Above the upper heating zone of a split tube furnace, the rear half needs insulation that fills the 95 mm between the heater block and the steel end cap, closes in on the tube and guides an overheating sensor; 30 are needed a year. From the tube's axis, the parting plane and the heater block's top, the quartz tube is 80 mm across and slides past untouched; the liner's bore is 250 mm, with retaining plates 4 to 5 mm behind the plane from 117.5 mm outward; the sensor's 5 mm ceramic sheath passes straight down 67 mm to the left and 50 mm behind the plane; and four alumina rods, 3 mm thick and 228 mm long, stand up 8 mm from below on a 120.5 mm circle at 22.5, 67.5, 112.5 and 157.5°. The chamber below runs at up to 1,200 °C, and the part must lift out so that a coil can be changed.

This is a thick plug of insulation with a few holes, so it is milled dry from ceramic fibre board. It is stacked without cement and lifts out once the cap is off.

- **Bore, 86 mm:** 3 mm clear of the tube all round. The wall is (250 - 86) / 2 = 82 mm thick.
- **Height, 95 mm:** it fills the whole space, so no hollow is left under the cap.
- **Rod holes:** 3.1 mm across and 12 mm deep, which leaves 4 mm above the cold rods. Heated by 1,180 K, they grow 228 mm x 8 x 10⁻⁶ x 1,180 = 2.15 mm, so 1.85 mm stays free. Holes 10 mm deep would leave only 2 mm, and the rods would push 0.15 mm into the collar or lift it.
- **Sensor hole:** 6 mm for the 5 mm sheath. It is 16 diameters long, so it is drilled from both faces to limit how far the drill wanders.
- **Parting edge:** 0.25 mm short of the plane, so the closing door does not crush it. Outside 115.5 mm it steps back to 5 mm, behind the liner's plates.

The part in OpenSCAD (millimetres):

```openscad
// Probe collar.

$fn = 96;

GAP = 0.5;
FURNACE_H = 403;
SHELL_T = 1.5;
INSIDE_H = FURNACE_H - 2 * SHELL_T;
PARTING_Y = 5;
FIBRE_R = 125;
THROAT_R = 43;
ZONE_H = 100;
BAFFLE_H = 10;
REBATE_X = 115.5;
COLLAR_H = (INSIDE_H - BAFFLE_H) / 2 - ZONE_H;
KEEPER_FIT = 3.1;
KEEPER_PCD = 120.5;
KEEPER_DEEP = 12;  // the rods stand 8 in it, and grow 2.15 when hot
KEEPER_ANGLES = [for (k = [0:3]) 22.5 + 45 * k];
TRIP_HOLE = 6;
TRIP_AT = [-67, 50];

eps = 0.01;

// Half a ring of fibre, with rebates for the parting plates.
module fibre_half(bore_r, high) {
    linear_extrude(high)
        intersection() {
            difference() {
                circle(FIBRE_R, $fn = 360);
                circle(bore_r, $fn = 360);
            }
            polygon([
                [REBATE_X, GAP / 2],
                [REBATE_X, PARTING_Y],
                [FIBRE_R + 1, PARTING_Y],
                [FIBRE_R + 1, FIBRE_R + 1],
                [-FIBRE_R - 1, FIBRE_R + 1],
                [-FIBRE_R - 1, PARTING_Y],
                [-REBATE_X, PARTING_Y],
                [-REBATE_X, GAP / 2]
            ]);
        }
}

module keeper_holes(z) {
    for (angle = KEEPER_ANGLES)
        rotate([0, 0, angle])
            translate([KEEPER_PCD / 2, 0, z - KEEPER_DEEP])
                cylinder(d = KEEPER_FIT, h = KEEPER_DEEP + eps);
}

difference() {
    fibre_half(THROAT_R, COLLAR_H);
    keeper_holes(COLLAR_H);
    translate([-TRIP_AT[0], TRIP_AT[1], -eps])  // the collar goes in face down
        cylinder(d = TRIP_HOLE, h = COLLAR_H + 2 * eps);
}
```
